Design the underside skin for the outer panel of a glider's left wing. The panel is 277 mm long, measured outboard from the joint with the inner panel. The leading edge lies 124 mm ahead of the aileron's hinge line at that joint and 72 mm at the outer end; there the upper skin meets this one, 5.1 and 3.4 mm above the flat underside. A foam lattice, a nose strip and a rear strip inside are glued to it. A servo must go in and out from below: with its plug and rod it takes up 20 to 50 mm from the joint, and its lugs 38.5 to 72.5 mm ahead of the hinge. The left wing, inner and outer panel together, lifts 34 N in a hard pull-up, and the right wing as much again. Every gram counts, the aircraft flies in full sun, and 200 are needed each year.

Mass rules a skin: this one is ASA, formed to 0.47 mm, and leaves the foam inside to hold it flat. Forming in a hollow tool suits 200 a year and gives the outer face its shape directly.

The curve is confined to the front third of the chord; behind it the underside is flat. The skin ends where it meets the upper one at the nose, on a plane tilted 1.9 degrees to the underside. It is therefore a shallow dish, about 4 mm deep at most, with no undercut. Its edge stops 0.08 mm short of that plane for the glue. At the rear it ends 0.3 mm ahead of the hinge line, so that the aileron can move.

The servo's opening is routed afterwards, 38 x 35 mm, from 14 to 52 mm along the panel. That passes the 34 mm lugs with 0.5 mm at each end. Corners of 4 mm radius ease the stress where the cut interrupts the skin.

The part in CadQuery (millimetres):

```python
"""Left outer lower skin.

x runs outboard from the joint and y aft from the hinge line. z = 0 is the plane in which the skins meet:
1 mm above the flat underside at the hinge, and tilted 1.9 degrees to it.
"""

import math
import cadquery as cq

GLUE = 0.15  # bond line to a wing skin or a printed piece
SEAM = 0.08  # half the bond line between two formed shells
SPAN = 1550
ROOT_X = 40
INNER_L, OUTER_L = 383, 277
INNER_DIHEDRAL, OUTER_DIHEDRAL = 2.5, 5
CRANK_GAP = GLUE  # the inner panel's end is mitred and glued to the outer one
TIP_L = (SPAN / 2 - ROOT_X - (INNER_L + CRANK_GAP) * math.cos(math.radians(INNER_DIHEDRAL))) / math.cos(math.radians(OUTER_DIHEDRAL)) - OUTER_L
PLANFORM = ((0, 137, 14.2, 3.9, 27), (160, 134, 13.9, 3.8, 26), (280, 130, 13.4, 3.7, 25), (383, 124, 12.9, 3.6, 24), (470, 116, 12.1, 3.3, 22.5), (560, 103, 10.8, 2.9, 20),
            (620, 88, 9.3, 2.6, 17.5), (660, 72, 7.7, 2.3, 15.5), (700, 46, 5.4, 2, 12), (724, 21, 3.4, 1.8, 9.5), (INNER_L + OUTER_L + TIP_L, 4, 1.8, 1.6, 8))
MH32 = ((0, 0.387, 1), (0.004, 0.472, 0.84), (0.012, 0.544, 0.72), (0.03, 0.646, 0.555), (0.06, 0.749, 0.39), (0.12, 0.883, 0.215), (0.18, 0.952, 0.113), (0.26, 0.997, 0.035),
        (0.36, 1, 0), (0.48, 0.948, 0), (0.6, 0.849, 0), (0.72, 0.706, 0), (0.84, 0.54, 0), (0.92, 0.415, 0), (1, 0.282, 0))
FLAT_FROM = 8  # the row of MH32 from which the underside is flat
SKIN = 0.47
PARTING_Z, PARTING_ANGLE = 1, 1.9  # the plane in which the skins meet, at the hinge
HINGE_GAP = 0.3
AILERON_SERVO_X = 46
BAY_X, BAY_Y, BAY_CORNER = (-32, 6), (-73, -38), 4


def tan(a): return math.tan(math.radians(a))


PARTING = cq.Location((0, 0, PARTING_Z), (1, 0, 0), -PARTING_ANGLE)


def faired(keys, rows, key):
    """The row at key, on curves that pass through the given rows and never overshoot them."""
    steps = [b - a for a, b in zip(keys, keys[1:])]
    rates = [[(v - u) / h for u, v in zip(a, b)] for a, b, h in zip(rows, rows[1:], steps)]
    slopes = [rates[0], *([2 * p * q / (p + q) if p * q > 0 else 0 for p, q in zip(a, b)] for a, b in zip(rates, rates[1:])), rates[-1]]
    k = min(max(sum(start <= key for start in keys) - 1, 0), len(steps) - 1)
    t, h = (key - keys[k]) / steps[k], steps[k]
    return [(1 + 2 * t) * (1 - t) ** 2 * a + t * (1 - t) ** 2 * h * p + t * t * (3 - 2 * t) * b + t * t * (t - 1) * h * q
            for a, b, p, q in zip(rows[k], rows[k + 1], slopes[k], slopes[k + 1])]


def spread(a, b, count):
    return [a + (b - a) * k / (count - 1) for k in range(count)]


def inward(points, inset):
    """A clockwise run of plane points, moved inward by inset. Its first and last points have their neighbours given."""
    moved = []
    for before, point, after in zip(points, points[1:], points[2:]):
        a, b = cq.Vector(point) - cq.Vector(before), cq.Vector(after) - cq.Vector(point)
        along = (a.normalized() * b.Length + b.normalized() * a.Length).normalized()
        moved.append((point[0] + inset * along.y, point[1] - inset * along.x))
    return moved


def planform(station):
    return faired([row[0] for row in PLANFORM], PLANFORM, station)[1:]


def wing_section(station, inset=0):
    """Lower points (y, z) from the nose to the hinge gap, inset square to the surface."""
    ahead, thick, hinge, _ = planform(station)
    nose = PARTING_Z + ahead * tan(PARTING_ANGLE)
    upper, lower = [], []
    for u, top, bottom in MH32:
        y = -ahead + u * (ahead - HINGE_GAP)
        upper.append((y, thick * top + (nose - thick * MH32[0][1]) * bottom + (hinge - thick * MH32[-1][1]) * u ** 3))
        lower.append((y, nose * bottom))
    beyond = (2 * lower[-1][0] - lower[-2][0], 2 * lower[-1][1] - lower[-2][1])
    lower = inward([beyond, *lower[:0:-1], *upper[:2]], inset)[::-1]
    return lower[:FLAT_FROM] + [(y, inset) for y, _ in lower[FLAT_FROM:]]


MH32_KNOTS = [0]
for a, b in zip(MH32, MH32[1:]):
    MH32_KNOTS.append(MH32_KNOTS[-1] + math.hypot(b[0] - a[0], 0.1 * (b[1] - a[1])))


def lower_edges(x, points):
    points = [cq.Vector(x, y, z) for y, z in points]
    return [cq.Edge.makeSpline(points[:FLAT_FROM + 1], parameters=MH32_KNOTS[:FLAT_FROM + 1]), cq.Edge.makeLine(points[FLAT_FROM], points[-1])]


def skin_line(station, inset):
    """One face of the skin in the parting plane's frame."""
    points = [(PARTING.inverse * cq.Location((0, y, z))).toTuple()[0][1:] for y, z in wing_section(station, inset)]
    return [(points[0][0], -SEAM), *points[1:-1], (-HINGE_GAP, points[-1][1])]


sections = []
for x in spread(0, OUTER_L, 9):
    outside, inside = skin_line(INNER_L + x, 0), skin_line(INNER_L + x, SKIN)
    rims = [cq.Edge.makeLine(cq.Vector(x, *outside[k]), cq.Vector(x, *inside[k])) for k in (0, -1)]
    sections.append(cq.Wire.assembleEdges([*lower_edges(x, outside), rims[1], *lower_edges(x, inside), rims[0]]))

# Servo bay
bay = (
    cq.Workplane("XY")
    .box(BAY_X[1] - BAY_X[0], BAY_Y[1] - BAY_Y[0], 20)
    .edges("|Z")
    .fillet(BAY_CORNER)
    .translate((AILERON_SERVO_X + sum(BAY_X) / 2, sum(BAY_Y) / 2, 0))
)

result = cq.Workplane(obj=cq.Solid.makeLoft(sections)).cut(bay)
```
